The ram of a workshop press carries 667 kN from an adjusting screw below to a piston above. From its lower end, with the ram retracted, an 80 mm guide lies at 60 to 125 mm with a seal and wiper just below it; the ram moves down 114 mm in work and must stop against the guide's upper face after 135 mm, 5 mm after the piston's seal has opened a bypass in the cylinder that lets the pressure off. The piston has an M56 x 2 spigot 30 mm long under a 102 mm shoulder, seated 335 mm up, the M52 x 5 screw reaches up to that spigot and winds out 178 mm, and a split ring with a 10 mm thick lip must hang on the ram's lower end; 200 are needed a year, running in mineral oil.

The screw has to disappear inside, so the ram is hollow. It is turned from both ends of 42CrMo4 hollow bar. Above the screw thread the section is 79.9 mm over a 54 mm bore, or 2,724 mm², and sees 245 MPa. S355 would leave little for off-centre work.

The M52 x 5 thread is 130 mm long. With the screw out 178 mm, about 100 mm is still engaged. The 54 mm bore beyond clears the screw, and the top is threaded M56 x 2 for the piston.

Outside, 79.9 mm gives 0.1 mm of play in the guide, and this length is ground for the seals. From 260 mm up the ram grows to 88 mm; that shoulder meets the guide after exactly 135 mm. Near the foot, a groove 70 mm in diameter and 10.2 mm wide takes the split ring's lip, above a 10 mm collar.

The part in build123d (millimetres):

```python
"""Ram."""

from build123d import *

STROKE, OVERRUN = 114, 21  # the piston's seal meets the cylinder's bypass only past the working stroke, and opens it 5 before the ram's stop
FLANGE_T = 30
GASKET_T = 1
TANK_Z = -FLANGE_T - GASKET_T
GUIDE_Z = -59
RAM_D, RAM_L, RAM_Z = 80, 335, -215
RAM_STOP_D, RAM_BORE, RAM_NUT, RAM_GROOVE_D, RAM_COLLAR = 88, 54, 130, 70, 10
RAM_STOP = TANK_Z + GUIDE_Z + STROKE + OVERRUN - RAM_Z
PISTON_SPIGOT = 30
PISTON_THREAD = (56, 2)
CLAMP_LIP = 10
SCREW_THREAD = (52, 5)
Z = Vector(0, 0, 1)
UP = (Align.CENTER, Align.CENTER, Align.MIN)


def rounds(z, *steps, mode=Mode.ADD):
    """Steps of (diameter, length) from z upward."""
    for d, length in steps:
        with Locations((0, 0, z)):
            Cylinder(d / 2, length, align=UP, mode=mode)
        z += length


def rims(part, *circles):
    """The round edges about Z at (diameter, height)."""
    return [e for e in part.edges().filter_by(GeomType.CIRCLE) for d, z in circles if abs(2 * e.radius - d) < 0.01 and (e.arc_center - Z * z).length < 0.01]


stock = 0

d = RAM_D - 0.1 + 2 * stock
with BuildPart() as ram:
    rounds(0, (d, RAM_COLLAR), (RAM_GROOVE_D, CLAMP_LIP + 0.2), (d, RAM_STOP - RAM_COLLAR - CLAMP_LIP - 0.2), (RAM_STOP_D, RAM_L - RAM_STOP))
    chamfer(rims(ram, (d, 0)), 1.5 + stock)
    chamfer(rims(ram, (RAM_STOP_D, RAM_L)), 1.5)
    rounds(0, (SCREW_THREAD[0], RAM_NUT), (RAM_BORE, RAM_L - RAM_NUT), mode=Mode.SUBTRACT)
    rounds(RAM_L - PISTON_SPIGOT - 5, (PISTON_THREAD[0], PISTON_SPIGOT + 5), mode=Mode.SUBTRACT)

result = ram.part
```
